- Drives the rod of a double-acting air cylinder with a 40 mm bore, and carries the magnet that outside switches sense.
- Datum: the plane where the rod's 16 mm shoulder bears; the rod leaves towards +z.
- Below the shoulder the rod has a 9.97 mm stud, 4.7 mm long, sealed by an O-ring 10 × 1.5. An M6 flanged screw, flange 13.6 mm, clamps from below.
- Bought rings: seal 40 × 32 × 2.8 and a slit magnet 39.2 × 32 × 2.5.
- An elastic stop ring snaps into each face. It is 25 mm outside and 4 mm thick, with a bead 28.8 × 0.7 mm at its base, and must stand 2 mm proud with room to bulge.
- Thrust 1,257 N; stop knocks up to 6.8 kN.
- The rods carry side loads; this part must not touch the bore.
- Make 3,000 a year, as short as possible.

Seal and magnet side by side set the length. Grooves of 3.15 and 2.65 mm with lands of 0.9 to 1.15 mm add up to 9 mm. At 39.6 mm diameter, the piston has 0.2 mm of room all round in the bore.

It is turned from 6061-T6, which does not divert the magnet's field, and anodised. Rim, grooves and rod seat are cut in one chucking, so they run true to each other.

Each face has a 28 mm recess, 2 mm deep, which leaves 1.5 mm around the stop ring to bulge into. An undercut of 29 × 0.8 mm holds the bead, with 1.5 mm of metal between it and the groove roots.

The web between the recesses is 5 mm thick. That is 0.3 mm more than the stud's length, so the screw clamps the piston and not the stud's end. The O-ring lies in a 12.3 mm counterbore under the shoulder.

CAD program (build123d, mm):

```python
"""Piston. Origin: the middle of the rear face."""

from build123d import *

BORE = 40
BREAK = 0.3  # edge breaks and small lead-ins
GLAND_DEPTH, GLAND_W = 1.15, 2.15  # squeezes the cord by 16 to 27%
BUMPER_SEAT_D, BUMPER_SEAT_DEPTH = 28, 2  # wider than the ring, which needs the room to bulge
UNDERCUT_D, UNDERCUT_W = 29, 0.8
PISTON_D, PISTON_L = BORE - 0.4, 9  # it stays clear of the bore: the three rods take side loads and moments
PISTON_SEAL_ID = 32
PISTON_GROOVE_W = 3.15
SEAL_LAND = 1.15  # on both sides of the seal
MAGNET_ID = 32
MAGNET_GROOVE_W = 2.65
SEAL_Z = PISTON_L - SEAL_LAND - PISTON_GROOVE_W / 2  # middles of the grooves, from the rear face
MAGNET_Z = SEAL_Z - PISTON_GROOVE_W / 2 - SEAL_LAND - MAGNET_GROOVE_W / 2
SHOULDER_Z = PISTON_L - BUMPER_SEAT_DEPTH  # the rod bears on the floor of the front recess
STUD_D = 10
JOINT_GLAND_D, JOINT_GLAND_L = STUD_D + 2 * GLAND_DEPTH, GLAND_W  # in the piston, for the O-ring on the stud
UP = (Align.CENTER, Align.CENTER, Align.MIN)
DOWN = (Align.CENTER, Align.CENTER, Align.MAX)


def rims(part, d, *heights):
    """The round edges of diameter d that lie at these heights."""
    return part.edges().filter_by(GeomType.CIRCLE).filter_by(
        lambda e: abs(2 * e.radius - d) < 0.001 and any(abs(e.arc_center.Z - z) < 0.001 for z in heights))


def ring(inner_d, outer_d, z, width):
    """The room of a turned groove, from z upward."""
    with BuildPart(mode=Mode.PRIVATE) as room:
        with BuildSketch(Plane.XY.offset(z)):
            Circle(outer_d / 2)
            Circle(inner_d / 2, mode=Mode.SUBTRACT)
        extrude(amount=width)
    return room.part


def bumper_seat():
    """The room of a recess up from z = 0, undercut for the bumper's bead."""
    with BuildPart(mode=Mode.PRIVATE) as room:
        Cylinder(BUMPER_SEAT_D / 2, BUMPER_SEAT_DEPTH, align=UP)
        Cone(BUMPER_SEAT_D / 2 + BREAK, BUMPER_SEAT_D / 2, BREAK, align=UP)
        with Locations((0, 0, BUMPER_SEAT_DEPTH)):
            Cylinder(UNDERCUT_D / 2, UNDERCUT_W, align=DOWN)
    return room.part


with BuildPart() as piston:
    Cylinder(PISTON_D / 2, PISTON_L, align=UP)
    add(ring(PISTON_SEAL_ID, BORE, SEAL_Z - PISTON_GROOVE_W / 2, PISTON_GROOVE_W), mode=Mode.SUBTRACT)
    add(ring(MAGNET_ID, BORE, MAGNET_Z - MAGNET_GROOVE_W / 2, MAGNET_GROOVE_W), mode=Mode.SUBTRACT)
    with Locations(Location(), Location((0, 0, PISTON_L), (180, 0, 0))):
        add(bumper_seat(), mode=Mode.SUBTRACT)
    with Locations((0, 0, SHOULDER_Z)):
        CounterBoreHole(STUD_D / 2, JOINT_GLAND_D / 2, JOINT_GLAND_L)
    chamfer(rims(piston, PISTON_D, 0, PISTON_L) + rims(piston, STUD_D, BUMPER_SEAT_DEPTH) + rims(piston, JOINT_GLAND_D, SHOULDER_Z), BREAK)

result = piston.part
```
